We need the long straight member of a children's building kit. Five go into each toy grabber, 250,000 a year. Four stiffen its backbone; the fifth is its squeeze lever, and that one sets the strength.

Take the first pin axis as datum. There are 15 parallel pin axes in one line, every 8 mm from 0 to 112 mm. The pins have 3.8 mm shanks and must fit a 4.0 mm bore. Neighbouring layers sit at 8 mm, with their faces 4.1 mm from this member's middle plane. At either face a pin may have a collar, 4.9 mm across and reaching 0.8 mm past the layer boundary, or snap lips 4.6 mm across that need an edge to catch just inside the face.

As a lever it turns on a pin at 48 mm and pulls a cord tied through the hole at 0 mm. A hand pushes it with 100 N at 80 mm, square to the pins; once the toy has closed on an object, the cord holds it against that push. When not in use it is locked at 112 mm, and must bear the same push. Children handle it indoors.

The lever case gives 100 × (80 − 48) = 3,200 N mm, right at the pivot's hole; locked, it is only 100 × 64 / 4 = 1,600 N mm. A 7.8 mm square section keeps 257 mm⁴ at a hole, so the stress is 3,200 × 3.9 / 257 = 49 MPa. ABS moulds cheaply at this volume but yields at about 40 MPa, so a lever of ABS is 9 MPa over and can bend for good at a full squeeze. So the beam is moulded in polycarbonate, which yields at about 60 MPa, 11 MPa above the stress, and shrinks much like ABS in the mould. That goes for all five, as a child can build any of them in as the lever. Polycarbonate costs more, has to be dried well before moulding and needs a hotter mould; a beam weighs 5.6 g, against 4.9 g in ABS.

The 7.8 mm width leaves 0.2 mm to each neighbour, enough for the lever to swing. Overall length is 14 × 8 + 7.8 = 119.8 mm, with round ends.

Each hole is 4.0 mm at its middle and opens by 0.6° to both faces, so a plain two-plate mould can core it from both sides. A recess 5.1 mm wide and 0.9 mm deep at each face takes either a collar or the lips, so the beam fits either way round. Two notches flank each recess along the beam.

Between holes, pockets 2.9 mm deep from both faces leave 1.1 mm outer walls and a 3.4 mm web, which avoids thick lumps that would sink. Edges are rounded at 0.3 mm.

The part in build123d (millimetres):

```python
"""Beam 15, moulded in polycarbonate: as the lever it bears 49 MPa at the pivot's hole, too much for ABS."""

from build123d import *

PITCH = 8.0
PLAY = 0.2
WIDTH = PITCH - PLAY  # the beam's square section
DRAFT, HOLE_DRAFT = 1.0, 0.6
EDGE_R = 0.3
LEAD_IN = 0.3  # the chamfer at the mouths of holes
BORE_D = 4.0
RECESS_D, RECESS_DEPTH = 5.1, 0.9  # takes a pin's collar or lips
NOTCH_LENGTH, NOTCH_WIDTH, NOTCH_DEPTH = 6.6, 1.6, 2.6
RIM, WEB, EYE_D = 1.1, 3.4, 7.0  # what the coring leaves of a beam: outer wall, middle web, ring round each hole
CORING_DEPTH = 2.9


def pin_hole(notch_length=NOTCH_LENGTH):
    """The room of a round hole along Z, narrowest in the middle, with a chamfer, a recess and two notches at each mouth."""
    with BuildPart() as room:
        with BuildSketch():
            Circle(BORE_D / 2)
        extrude(amount=PITCH / 2, taper=-HOLE_DRAFT)
        with Locations((0, 0, WIDTH / 2 - RECESS_DEPTH)):
            Cone(BORE_D / 2, BORE_D / 2 + LEAD_IN, LEAD_IN, align=(Align.CENTER, Align.CENTER, Align.MAX))
        with BuildSketch(Plane.XY.offset(WIDTH / 2 - RECESS_DEPTH)):
            Circle(RECESS_D / 2)
        extrude(amount=RECESS_DEPTH + PLAY, taper=-HOLE_DRAFT)
        with BuildSketch(Plane.XY.offset(WIDTH / 2 + PLAY)):
            Rectangle(notch_length, NOTCH_WIDTH)
        extrude(amount=-NOTCH_DEPTH - PLAY, taper=HOLE_DRAFT)
        mirror(about=Plane.XY)
    return room.part


def coring():
    """The four pockets that lie between two holes of a beam, beside its web."""
    with BuildPart() as room:
        with BuildSketch(Plane.XY.offset(WIDTH / 2)):
            Rectangle(PITCH, WIDTH - 2 * RIM)
            Rectangle(PITCH, WEB, mode=Mode.SUBTRACT)
            with Locations((PITCH / 2, 0), (-PITCH / 2, 0)):
                Circle(EYE_D / 2, mode=Mode.SUBTRACT)
        extrude(amount=-CORING_DEPTH, taper=HOLE_DRAFT)
        mirror(about=Plane.XY)
    return room.part


def beam(*arms):
    """A beam whose arms (holes, direction) start from a common hole at the origin."""
    holes = [Rot(0, 0, turn) * Pos(k * PITCH, 0) for count, turn in arms for k in range(1, count)]

    def outline(width):
        with BuildSketch() as band:
            for count, turn in arms:
                with Locations(Rot(0, 0, turn) * Pos((count - 1) * PITCH / 2, 0)):
                    SlotCenterToCenter((count - 1) * PITCH, width)
        return band.sketch

    outside, inside, room, pockets = outline(WIDTH), outline(WIDTH - 2 * RIM), pin_hole(), coring()
    with BuildPart() as rooms:
        with Locations(Pos(), *holes):
            add(room)
        extrude(inside, WIDTH, both=True, mode=Mode.INTERSECT)
    with BuildPart() as part:
        extrude(outside, WIDTH / 2, both=True, taper=DRAFT)
        fillet(part.faces().filter_by(Plane.XY).edges(), EDGE_R)
        add(rooms.part, mode=Mode.SUBTRACT)
        with Locations(*(hole * Pos(-PITCH / 2, 0) for hole in holes)):
            add(pockets, mode=Mode.SUBTRACT)
    return part.part


result = beam((15, 0))
```
